This is the piece everyone will look at: the top of a tourbillon cage, turning once a minute with no bridge over it. It carries the balance's upper bearing and the fixed end of the hairspring, and should hide as little of the balance as possible.

Datum: the cage's axis and the shoulders of its pillars. Three pillars stand 7.35 mm out, at 90, 210 and 330 degrees, with 0.5 mm pins above 0.8 mm shoulders. The balance's shock setting, 1.8 mm across and 0.85 high, sits on the axis with its lower face level with the shoulders. The hairspring's stud, 0.6 mm across, is 2.73 mm out at 330 degrees.

The case leaves a radius of 8.3 mm. Beyond 7.5 mm a wheel passes 0.72 mm above the shoulders. The drive is weak, so keep the part light. One per watch, 100 a year.

Three pillars suggest three arms. Each is an open loop with rails 0.42 mm wide, so the balance shows between the rails as well as between the arms. The arms end in points at radius 8.0, which leaves 0.3 mm to the case.

The material is aluminium 7075, for its low mass. At 0.4 mm thick it passes 0.32 mm under the wheel. The outline is cut from sheet and polished, and all seats are drilled under size in one set-up, so the upper bearing stays centred on the pillars. They are then broached to within 0.004 mm (the shock setting's seat may be up to 0.006 mm under), as a drill alone can't hold a press fit of 0.01 mm.

A hub of radius 1.5 leaves 0.6 mm of wall round the shock setting. A small disc of radius 0.65 bridges the two rails of one arm and takes the stud; discs of 0.55 take the pillars' pins. Every seat is 0.01 mm under size for a press fit.

The model, in CadQuery:

```python
"""Cage top. The cage's axis is Z, and the pillars' shoulders lie at z = 4."""

from math import cos, radians, sin

import cadquery as cq


def polar(radius, angle):
    return (radius * cos(radians(angle)), radius * sin(radians(angle)))


TIGHT = 0.01
PIN_D = 0.5
SHOCK_D = 1.8
SHOCK_SEAT = SHOCK_D - TIGHT  # for standard press-in shock settings
PIN_SEAT = PIN_D - TIGHT
TOP_Z = (4.0, 4.4)
THICKNESS = TOP_Z[1] - TOP_Z[0]
CENTRE = (0, 0)
CAGE_R = 8.0
RAIL = 0.42
PILLAR_ANGLES = [90 + 120 * k for k in range(3)]
CAGE_PILLARS = [polar(7.35, a) for a in PILLAR_ANGLES]
STUD_D = 0.6
STUD_AT = polar(2.73, -30)


def base():
    return cq.Workplane("XY", origin=(0, 0, TOP_Z[0]))


def outline():
    plan = base().moveTo(*polar(7.3, PILLAR_ANGLES[0] - 13))
    for a in PILLAR_ANGLES:
        plan = (
            plan.lineTo(*polar(CAGE_R, a))
            .lineTo(*polar(7.3, a + 13))
            .threePointArc(polar(1.75, a + 60), polar(7.3, a + 107))
        )
    return plan.close()


# Solid areas left standing between the rails
hub = base().transformed(rotate=(0, 0, 30)).circle(1.5).extrude(THICKNESS)
pillar_bosses = base().polarArray(7.35, 90, 360, 3).circle(0.55).extrude(THICKNESS)
stud_boss = base().pushPoints([STUD_AT]).circle(0.65).extrude(THICKNESS)

# Openings inside the rails, with rounded corners
openings = (
    outline()
    .offset2D(-RAIL, "intersection")
    .extrude(THICKNESS)
    .cut(hub)
    .cut(pillar_bosses)
    .cut(stud_boss)
    .edges("|Z")
    .fillet(0.1)
)

result = (
    outline()
    .extrude(THICKNESS)
    .cut(openings)
    .pushPoints([CENTRE])
    .circle(SHOCK_SEAT / 2)
    .cutThruAll()
    .pushPoints(CAGE_PILLARS)
    .circle(PIN_SEAT / 2)
    .cutThruAll()
    .pushPoints([STUD_AT])
    .circle((STUD_D - TIGHT) / 2)
    .cutThruAll()
)
```
